Two cables, 15 and 8 mm thick, leave one column of a welding positioner and enter the other, and at each passage a plate closes the opening and holds their glands. The opening in the 10 mm column wall is 170 mm wide and 112 high. Round it, four M6 threads lie 105 mm to either side of its middle and 68 mm above and below. The glands are M25, 33 mm across flats, and M16, 20 mm across flats; their lock nuts must fit inside the opening. Grinding dust and spatter reach the outside. Two go into each machine, 60 a year.

The plate has to cover the opening, reach its four screws and leave room to turn two gland nuts. At 240 × 165 mm it laps the wall by 35 mm at the sides and 26.5 mm above and below, so the screws sit well inside the edge.

The two holes, 25.5 and 16.5 mm, are 40 mm apart. Over their corners the gland hexagons need 31 mm between centres, which leaves 9 mm. Both holes lie 29 mm below the middle and to one side, with their nuts wholly within the opening.

DC01 sheet, 3 mm thick, is laser-cut flat with every hole in the same pass; nothing is folded or tapped. The corners are rounded to 8 mm, the edges tumbled, and the plate is powder-coated against the shop's dirt.

CAD program (CadQuery, mm):

```python
"""Tail gland plate."""

import cadquery as cq

CLEAR = {5: 5.5, 6: 6.6, 8: 9.0, 10: 11.0, 12: 13.5, 14: 15.5, 16: 17.5, 20: 22.0}
GLAND_PLAY = 0.5


def four(x, y, about=(0, 0)):
    return [(about[0] + i * x, about[1] + j * y) for i, j in ((-1, -1), (1, -1), (1, 1), (-1, 1))]


ENTRY_W = 240
ENTRY_H = 165
ENTRY_T = 3
ENTRY_SCREWS = four(105, 68)
ENTRY_GLANDS = [(50, 25, 40), (-5, 28, 25), (-52, 28, 16), (20, -29, 25), (60, -29, 16), (-58, -29, 25), (-19, -29, 16)]
TAIL_GLANDS = ENTRY_GLANDS[3:5]


def entry_plate(glands):
    plate = (
        cq.Workplane("XY")
        .box(ENTRY_W, ENTRY_H, ENTRY_T, centered=(True, True, False))
        .edges("|Z")
        .fillet(8)
        .faces(">Z")
        .workplane(origin=(0, 0, 0))
        .pushPoints(ENTRY_SCREWS)
        .hole(CLEAR[6])
    )
    for x, z, thread in glands:
        plate = (
            plate.faces(">Z")
            .workplane(origin=(0, 0, 0))
            .pushPoints([(x, z)])
            .hole(thread + GLAND_PLAY)
        )
    return plate


result = entry_plate(TAIL_GLANDS)
```
